- Holds a transformer's cable straight while a breaker pole is cast in epoxy, and steadies the transformer against turning on its conductor. It stays in the casting.
- Datum: the pole's base face. The 5 mm cable runs square to it, 66 mm from the pole's axis. It is straight from 14 mm below the base to 276 mm above, then bends.
- The mould's floor can take the lower end, up to 12 mm below the base.
- A mould core of 52.5 mm radius stands on the pole's axis; keep 8 mm of resin between.
- Hot resin under pressure, then outdoor service for life.
- Quantity: 1,800 a year.

What stays in the casting must bond to the resin and survive the hot mould without sagging. Pultruded glass-fibre tube does both, and it is stiff along its length, which is the direction that keeps the cable straight. It only has to be sawn off.

The bore is 5.5 mm, so the 5 mm cable can be threaded through, and resin can fill the gap around it. An outside diameter of 8 mm gives a wall of 1.25 mm and leaves 66 - 4 - 52.5 = 9.5 mm of resin to the central core. The tube is 288 mm long. It stands 12 mm deep in the mould's floor, which fixes its foot, and ends at 276 mm, just where the cable begins to bend. Both ends are plain saw cuts.

CAD program (OpenSCAD, mm):

```openscad
// Lead tube. It stands in the mould's floor, holds the lead straight and keeps the transformer from turning. Resin fills it.
// It is drawn with its foot on z = 0, which lies 12 below the pole's base face. LEAD_Z and LEAD_TUBE_Z are heights above a level 240 below that face.

$fn = 96;
eps = 0.01;

LEAD_Z = [226, 531];
LEAD_BEND = 15;
LEAD_TUBE = [8, 5.5];  // outer diameter, bore
LEAD_TUBE_Z = [LEAD_Z[0] + 2, LEAD_Z[1] - LEAD_BEND];

// A plain sleeve, washer or disc standing on z = 0.
module ring(d, bore, length) {
    difference() {
        cylinder(d = d, h = length);
        translate([0, 0, -eps])
            cylinder(d = bore, h = length + 2 * eps);
    }
}

ring(LEAD_TUBE[0], LEAD_TUBE[1], LEAD_TUBE_Z[1] - LEAD_TUBE_Z[0]);
```
